A battery module, 432.5 mm wide and 166 mm high, rests on the support rails of a 19 inch rack and needs a bracket on its right side that locks it to the rack post. Measured from the lower front corner of the case side, the post's M6 screws are 16.3 ± 0.8 mm outboard, 37.7 and 139.3 mm up, and the bracket may reach 25.05 mm outboard (482.6 mm over all); the case has M4 threads in its side 26 mm back, 27.35, 82.35 and 137.35 mm up, whose screw heads and washers stand 3.9 mm high, and only 8.75 mm is free between case and post opening. Someone may pull a handle with 920 N while the module is still locked in; 3,000 are made a year, for indoor use.

The rails carry the weight, so this bracket only has to stop the module sliding out. An angle of 2 mm DC01 does that, laser-cut, bent at a 2 mm inside radius and powder-coated.

If one ear takes the whole 920 N, the lever from the rack screws to the middle of the side leg is 16.3 − 1 = 15.3 mm. The leg carries that moment back to the case screws, where three holes leave 166 − 3 × 4.5 = 152.5 mm of its height: 920 × 15.3 / (152.5 × 2² / 6) = 138 MPa. The softest DC01 starts to yield at about 140 MPa, so such a pull may leave a slight set. The leg folds only at about 1.5 times this moment, so the ear still holds the module. Beside the case, sheet and screw heads take 2 + 3.9 = 5.9 mm of the 8.75 mm.

The two rack slots are 6.6 mm high and open at the outer edge. They run inwards to 10.45 mm from the case, so an M6 screw fits anywhere in its tolerance. The side leg is 36 mm deep, which leaves 7.75 mm behind the three 4.5 mm holes. The free corners are rounded to 2 mm, since hands pass them.

The part in build123d (millimetres):

```python
"""Right ear. Its origin is the lower front corner of the case."""

from build123d import *

WIDTH = 432.5
HEIGHT = 166
COVER = 1
SKIN = 1.2
FRAME = 1.5
PLATE = 2
IN_Z = HEIGHT - COVER
MID_Z = (SKIN + IN_Z - FRAME) / 2
CLEAR = {3: 3.4, 4: 4.5, 5: 5.5, 6: 6.6}
RACK_WIDTH, EAR_DEPTH, SLOT_X, SLOT_W, SLOT_Z = 482.6, 36, 230, 6.6, (37.7, 139.3)
EAR_SCREWS = [(26, MID_Z + k * 55) for k in (-1, 0, 1)]


def section(plane, points, t, radius=None):
    """Sheet of thickness t along a centre line, bent at an inside radius of t unless one is given."""
    points, radius = [Vector(p) for p in points], radius or t
    across = [Vector(0, 0, 1).cross(b - a).normalized() for a, b in zip(points, points[1:])]
    mitres = [(a + b) * (t / 2 / (1 + a.dot(b))) for a, b in zip(across[:1] + across, across + across[-1:])]
    with BuildSketch(plane) as sketch:
        with BuildLine():
            Polyline([p + m for p, m in zip(points, mitres)] + [p - m for p, m in zip(points, mitres)][::-1], close=True)
        make_face()
        for p, m, a, b in zip(points[1:], mitres[1:], across, across[1:]):
            inward = m if a.cross(b).Z > 0 else -m
            fillet(sketch.vertices().sort_by_distance(p + inward)[0], radius)
            fillet(sketch.vertices().sort_by_distance(p - inward)[0], radius + t)
    return sketch.sketch


def side(s, y, z, x):
    """A place at x on side s, looking outward."""
    return Location((s * x, y, z), (0, s * 90, 0))


t, wide = PLATE, (RACK_WIDTH - WIDTH) / 2
with BuildPart() as ear:
    extrude(section(Plane.XY, [(wide, t / 2), (t / 2, t / 2), (t / 2, EAR_DEPTH)], t), HEIGHT, dir=(0, 0, 1))
    fillet(ear.edges().filter_by(Axis.Y).group_by(Axis.X)[-1] + ear.edges().filter_by(Axis.X).group_by(Axis.Y)[-1], 2)
    with BuildSketch(Plane.XZ):
        with Locations([(SLOT_X - WIDTH / 2 + wide / 2, z) for z in SLOT_Z]):
            SlotCenterToCenter(wide, SLOT_W)
    extrude(amount=-t, mode=Mode.SUBTRACT)
    with Locations([side(1, y, z, t) for y, z in EAR_SCREWS]):
        Hole(CLEAR[4] / 2, t)

result = ear.part
```
